The soft surface that touches pan and food on one jaw of kitchen tongs. Datum: the steel arm's end, with heights from a line through the pivot parallel to the arm.

- Covers a stiff plastic leaf, 2.2 mm thick and thinner at its nose, ending at 93.5 mm. Half widths are 10, 13, 13.5, 13, 11 and 7.5 mm at 8, 24, 40, 55, 71 and 87 mm.
- The leaf's back is at heights 10.8, 11.8, 11.1, 9.3, 6.4, 1.9 and −4 mm, at equal steps to 95 mm. It has a central rib 4.4 mm wide, a gusset on each side of it, five 3 mm holes, and pips 0.7 mm high on the back and about 1.2 mm in the hollow.
- Butts against the arm's end, about 20 × 7 mm. Through this face the leaf runs on into the arm as a tang, 18.1 × 5.3 mm, at heights 4.6 to 9.9 mm.
- Meets the opposite jaw at 95 mm, height −5.7 mm.
- No more than 40 mm wide.
- Must hold slippery food, not scratch coatings, and stand 230 °C briefly.
- 600,000 a year.

Silicone is soft on coatings and stands 230 °C for short contact. Compression moulding it over the primed leaf bonds the two, and silicone through the five holes keys them.

The back has 1 mm of cover, and 0.3 mm over the pips, so no plastic touches the pan. In the hollow the pips reach the surface, where only food can touch them. The nose has 1.5 mm beyond the leaf, for a soft but firm pinch.

The jaw is a shallow cup about 35 mm wide. It starts 2.5 mm from the arm's end and deepens at 10°, so a solid shoulder butts against the steel. The cup is more tightly curved than the leaf, which thickens the silicone toward the rim.

Five scallops a side, about 16 mm apart, give the rim edges that hold food. The notches between them have 5 mm radii, easy to rinse.

CAD program (CadQuery, mm):

```python
"""Head skin.

The origin is the pivot, not the arm's end: that lies at Z = -125, and the jaw runs on toward -Z.
X is the height from the line through the pivot.
"""

from math import atan, degrees, radians, tan
import cadquery as cq

pivot_z = 220.0
sheet = 0.8
arm_w = 20.0
arm_len = 125.0
back = 10.7  # pivot to the outside of the web
web = back - sheet
side_h = 7.2
edge = back - side_h
lobe_play = 0.25  # each side, between the nested lobes at the rivet
inner_taper = degrees(atan((sheet + lobe_play) / arm_len))
dimple_d, dimple_depth, dimple_from_end = 3.0, 0.8, 8.0
dimple_r = (dimple_d**2 / 4 + dimple_depth**2) / (2 * dimple_depth)
dimple_off = dimple_r + sheet - dimple_depth  # from the tang's side to the centre of the dimple's sphere
crimp = 0.3
dimple_x, dimple_z = back - (side_h - crimp) / 2, dimple_from_end - arm_len
head_len, head_steps = pivot_z - arm_len, 12
stations = [-arm_len - k * head_len / head_steps for k in range(head_steps + 1)]
crowns = (11.8, 12.8, 12.1, 10.3, 7.4, 2.9, -3.0)  # X of the back, at every second station
rims = (3.4, 3.7, 2.6, 3.4, 1.6, 2.6, 1.0, 1.3, -1.2, -1.2, -3.9, -4.2, -5.7)  # X of the scalloped rim
halves = (10.5, 12.5, 16.0, 15.5, 17.5, 16.0, 17.5, 15.5, 16.0, 13.5, 13.5, 10.0)  # half widths
crown_r, cup_r = (30.0, 22.0), (19.0, 18.0)  # across the back and the cup, at shoulder and tip
skirt_r, notch_r = 2.2, 5.0  # between back and skirt, and between two scallops
cup_start, cup_ramp = 2.5, 10.0  # the cup deepens from the shoulder at this angle
cover, leaf_t = 1.0, 2.2  # silicone each side of the core, and the core
leaf_margin, nose_margin, leaf_r = 2.5, 1.5, 0.5  # silicone beside the core and at its nose, and its edge's radius
pip_d, pip_y = 1.5, 5.0  # stand-offs that hold the leaf in the skin's mould
pip_cover = 0.3  # over the pips on the back, so that only silicone touches the pan
pips = [(side * pip_y, z) for z in stations[4::3] for side in (-1, 1)]
flow_d, flow_y = 3.0, 6.5  # holes that even out the pressure and key the skin
flow_holes = [(side * flow_y, z) for z in (-168.0, -192.0) for side in (-1, 1)] + [(0, -210.0)]
rib_w, rib_len, rib_rise, rib_r = 4.4, 66.0, 0.2, 0.6
gusset_y, gusset_len = 5.7, 32.0
tang_len, tang_root, tang_wall, tang_r = 20.0, 2.5, 2.4, 1.0
tang_land = 1.5  # shuts the pockets off from the shoulder
draft = 1.0  # degrees
tang_end = tang_len - arm_len
tang_h = side_h - 2 * sheet - crimp


def half_width(z, taper):
    """Outside half width of an arm's channel at z."""
    return arm_w / 2 - (z + arm_len) * tan(radians(taper))


def tang_half(z):
    """Half width of the tang at z; it narrows like the inner arm."""
    return half_width(z, inner_taper) - sheet - crimp / 2


def vault(depth, radii=crown_r):
    """All that lies deeper than depth under the head's back: its profile, turned about a slanting axis."""
    points = [cq.Vector(x - depth, z) for x, z in zip(crowns, stations[::2])]
    start = cq.Vector(crowns[0] - radii[0], stations[0])
    end = cq.Vector(crowns[-1] - radii[1], stations[-1])
    run_out = head_len / head_steps
    line = cq.Edge.makeSpline(points)
    ahead = line.positionAt(0) - line.tangentAt(0) * run_out
    behind = line.positionAt(1) + line.tangentAt(1) * run_out
    above, below = start - (end - start) * 0.25, end + (end - start) * 0.25
    return (
        cq.Workplane("XZ")
        .spline([ahead, *points, behind])
        .lineTo(below.x, below.y)
        .lineTo(above.x, above.y)
        .close()
        .revolve(360, (start.x, start.y), (end.x, end.y))
        .rotate((start.x, 0, start.y), (end.x, 0, end.y), 180)
    )


def below_rim(lift=0.0):
    """All that lies on the food's side of the scalloped rim."""
    points = [(x + lift, z) for x, z in zip(rims, stations)]
    first, last = (points[0][0], 0), (points[-1][0], 2 * stations[-1])
    outline = cq.Workplane("XY").moveTo(*points[1])
    for k in range(1, head_steps - 1, 2):
        outline = outline.threePointArc(points[k + 1], points[k + 2])
    outline = (
        outline.lineTo(last[0], stations[-1] + 2)
        .lineTo(*last)
        .lineTo(-head_len, last[1])
        .lineTo(-head_len, 0)
        .lineTo(*first)
        .lineTo(*points[0])
        .close()
    )
    room = cq.Sketch().face(outline.val())
    for x, z in points[1::2]:
        room = room.reset().vertices(cq.NearestToPointSelector((x, z, 0))).fillet(notch_r)
    return cq.Workplane("XZ").placeSketch(room.reset()).extrude(head_len, both=True)


def leaf_plan(points):
    """A leaf through points (half width, z) on both sides; the last is its nose."""
    return cq.Workplane("YZ").spline([*points, *[(-y, z) for y, z in points[-2::-1]]]).close()


def rib(width, z, length, rise, grow=0.0):
    """A rib under the leaf that runs on from the tang at z and rises toward the tip; grown all round by its cover."""
    low, height = edge + cover - grow, side_h + grow
    wide = width / 2 + grow
    narrow = wide - height * tan(radians(draft))
    profile = cq.Face.makeFromWires(
        cq.Wire.makePolygon(
            [(low, -narrow, z), (low + height, -wide, z), (low + height, wide, z), (low, narrow, z)],
            close=True,
        )
    )
    corners = [v for v in profile.Vertices() if v.Center().x < low + height / 2]
    profile = profile.fillet2D(rib_r + grow, corners)
    return cq.Workplane(obj=cq.Solid.extrudeLinear(profile, cq.Vector(rise, 0, -length)))


def make_head_core():
    # Cupped leaf; it thins toward its nose, under the pinching tip
    sides = [(half - leaf_margin, z) for half, z in zip(halves[1::2], stations[1::2])]
    core = (
        leaf_plan([(tang_half(-arm_len) - 1.5, -arm_len - 1), *sides, (0, stations[-1] + nose_margin)])
        .extrude(2 * back, both=True)
        .intersect(vault(cover))
        .cut(vault(cover + leaf_t))
        .faces("%EXTRUSION")
        .edges("not %LINE")
        .fillet(leaf_r)
        .cut(below_rim(cover))
    )
    # Flow holes, and pips on both faces; those in the cup reach the skin's surface
    core = core.cut(cq.Workplane("YZ").pushPoints(flow_holes).circle(flow_d / 2).extrude(2 * back, both=True))
    core = core.union(
        cq.Workplane("YZ")
        .pushPoints(pips)
        .circle(pip_d / 2)
        .extrude(2 * back, both=True)
        .intersect(vault(pip_cover))
        .cut(vault(2 * cover + leaf_t, cup_r))
    )
    # Rib and two gussets
    gusset = rib(tang_wall, 1 - arm_len - tang_root, gusset_len, gusset_len * tan(radians(cup_ramp)))
    for bar in (
        rib(rib_w, -arm_len - 1, rib_len, rib_rise),
        gusset.translate((0, gusset_y, 0)),
        gusset.translate((0, -gusset_y, 0)),
    ):
        core = core.union(bar.intersect(vault(cover + leaf_t / 2)))
    # Tang, narrower again at its root in the skin
    sections = [
        cq.Sketch()
        .rect(tang_h, 2 * (tang_half(z) - inset))
        .vertices()
        .fillet(tang_r)
        .moved(cq.Location((0, 0, z)))
        for z, inset in ((-arm_len - tang_root, cover / 2), (-arm_len, 0), (tang_end, 0))
    ]
    core = core.union(cq.Workplane("XY", origin=(dimple_x, 0, 0)).placeSketch(*sections).loft(ruled=True))
    # Two pockets that the arm's web covers, with the rib running on between them
    pocket_w = tang_half(dimple_z) - rib_w / 2 - tang_wall - dimple_depth / 2
    pocket_len = tang_len - tang_wall - tang_land
    pockets = (
        cq.Sketch()
        .rarray(pocket_w + rib_w, 1, 2, 1)
        .rect(pocket_w, pocket_len)
        .reset()
        .vertices()
        .fillet(tang_r)
        .reset()
    )
    core = core.cut(
        cq.Workplane("YZ", origin=(web, 0, tang_end - tang_wall - pocket_len / 2))
        .placeSketch(pockets)
        .extrude(tang_wall - tang_h, taper=draft)
    )
    # Grooves for the arm's dimples
    groove_y = tang_half(dimple_z) + dimple_off
    return core.cut(
        cq.Workplane("YZ")
        .pushPoints([(-groove_y, dimple_z), (groove_y, dimple_z)])
        .circle(dimple_r + sheet)
        .extrude(back)
    )


def head_outside():
    """The head before its cup is hollowed: an arched back, a skirt and a scalloped rim."""
    return (
        leaf_plan([*zip(halves, stations), (0, stations[-1])])
        .extrude(2 * back, both=True)
        .intersect(vault(0))
        .faces("%REVOLUTION")
        .edges()
        .sort(lambda e: e.Length())
        .last()
        .fillet(skirt_r)
        .cut(below_rim())
    )


def head_cup():
    """The hollow of the head, with the covered rib standing in it."""
    ramp = cq.Plane(
        origin=(edge, 0, -arm_len - cup_start),
        xDir=(0, 1, 0),
        normal=(-1, 0, -tan(radians(cup_ramp))),
    )
    return (
        vault(2 * cover + leaf_t, cup_r)
        .intersect(cq.Workplane(ramp).rect(4 * head_len, 4 * head_len).extrude(2 * head_len))
        .cut(rib(rib_w, -arm_len, rib_len, rib_rise, cover))
    )


skin = head_outside().cut(head_cup()).cut(make_head_core())

result = skin
```
